This part closes the filling mouth of a drone's granule hopper against rain and rotor wash, and is opened at every refill. The datum is the middle of the aircraft at the level of the mouth's rim, with x across, y aft and z up. The mouth is an octagon from x −188 to 188 and y −174 to 78, with 55 mm corner cuts and a 3 mm wall; the hopper's shoulder lies at z −22. A torque hinge bolts to the lid's rear face at y 86 with two M4 screws at x ±40, z −5, and opens 105°. Its leaf is 2 mm thick, and the screws are 10 mm long, with lock nuts 5 mm high inside the skirt. At the front a 34 mm wide latch, pivoted at y −189, hooks over the top at z 6. Fertiliser, sun and washing attack it. The need is 400 a year, and the press takes parts up to 520 mm.

Polypropylene withstands fertiliser and is light, and a lid of 392 × 268 mm fits the press. Sun makes the plain grade brittle, so it must be a UV-stabilised one. It is a moulded shell with a 2.5 mm wall and a skirt 8 mm outside the mouth. The skirt hangs to z −14, so rain drips off below the rim, and it stays 8 mm clear of the shoulder.

A rib 2 mm wide follows the octagon inside the shell and lands on the mouth's 3 mm wall. The latch pulls on the flat edge at z 6 and presses this rib down.

A flat panel this wide would drum in the rotor wash. Two fields therefore stand 7 mm above the top, each with an island 5 mm higher in its middle, and their sloping sides, 3.3 mm thick, stiffen the top, which stays at 2.5 mm. The islands reach z 18. Fields sunk by 7 mm would stiffen it too, but have no outlet: together they would hold 0.27 L of rain or washing water, which would pour out over the hinge at the next refill. Their floor would lie 1 mm below the mouth's rim, so no groove could drain them outward. The skirt's rear face stands at y 86 for the hinge. Its two screw holes run across the mould's pull and are drilled afterwards. The hinge's 10 mm screws don't clear the mouth: they end at y 78, on its wall, and their nuts stand only 0.3 mm off it. The hinge's designer is therefore asked for M4 × 8 screws with thin nuts of 2.2 mm and thread lock; they end at y 80, 2 mm clear, and the lid's holes suit them.

The model, in CadQuery:

```python
"""Hopper lid. x and y are the brief's, but z starts at the skirt's lower edge, 14 mm below the mouth's rim.
MOUTH_Z, LID_Z and HINGE_BOLT_Z are heights above the ground that the aircraft stands on."""

from math import sqrt
import cadquery as cq

HOPPER_BACK = 86
MOUTH = (188, -174, 78, 55)
MOUTH_Z = 930
LID_GAP = 8
LID_Z = 916
LID_H = 20
LID_WALL = 2.5
HINGE_BOLT_X = 40
HINGE_BOLT_Z = (882, 925)
SIDES = (1, -1)
CLEAR = {3: 3.4, 4: 4.5, 5: 5.5, 6: 6.6, 8: 9, 12: 12.5, 20: 20.5}


def both_sides(half):
    return half + [(-x, y) for x, y in reversed(half)]


def mouth_plan(grow, r):
    """The mouth's outline, grown all round, with its corners rounded."""
    x, front, back, corner = MOUTH
    cut = corner + grow * (2 - sqrt(2))
    points = both_sides([(x + grow - cut, front - grow), (x + grow, front - grow + cut), (x + grow, back + grow - cut), (x + grow - cut, back + grow)])
    return cq.Sketch().polygon([*points, points[0]]).vertices().fillet(r)


LID_PANEL, LID_GRIP, LID_RISE = (22, 160, 92), (58, 132, 48), (7, 12)  # fields and their islands stand above the top: sunk, they would hold water
LID_MID = (MOUTH[1] + MOUTH[2]) / 2


def lid_body(wall):
    top = LID_H - wall
    below = 1 if wall else 0
    body = (
        cq.Workplane("XY", origin=(0, 0, -below))
        .placeSketch(mouth_plan(LID_GAP - wall, 30 - wall))
        .extrude(top + below, taper=1)
        .faces(">Z")
        .edges()
        .fillet(4 - wall)
    )
    for (x0, x1, half), r, z0, z1 in (
        (LID_PANEL, 26, top - 0.1, top + LID_RISE[0]),
        (LID_GRIP, 16, top + LID_RISE[0] - 0.1, top + LID_RISE[1]),
    ):
        field = cq.Sketch().rect(x1 - x0 - 2 * wall, 2 * (half - wall)).vertices().fillet(r - wall)
        for s in SIDES:
            body = body.union(
                cq.Workplane("XY", origin=(s * (x0 + x1) / 2, LID_MID, z0))
                .placeSketch(field)
                .extrude(z1 - z0, taper=25)
            )
    return body


skin = lid_body(0)

# a rib that seats on the hopper's mouth
rim = cq.Workplane("XY", origin=(0, 0, MOUTH_Z - LID_Z))
rib = rim.placeSketch(mouth_plan(-0.5, 24.5)).extrude(5).cut(
    rim.placeSketch(mouth_plan(-2.5, 22.5)).extrude(5)
)
room = lid_body(LID_WALL).cut(rib)

holes = (
    cq.Workplane("XZ", origin=(0, HOPPER_BACK, 0))
    .pushPoints([(s * HINGE_BOLT_X, HINGE_BOLT_Z[1] - LID_Z) for s in SIDES])
    .circle(CLEAR[4] / 2)
    .extrude(LID_WALL + 1)
)

result = skin.cut(room).cut(holes)
```
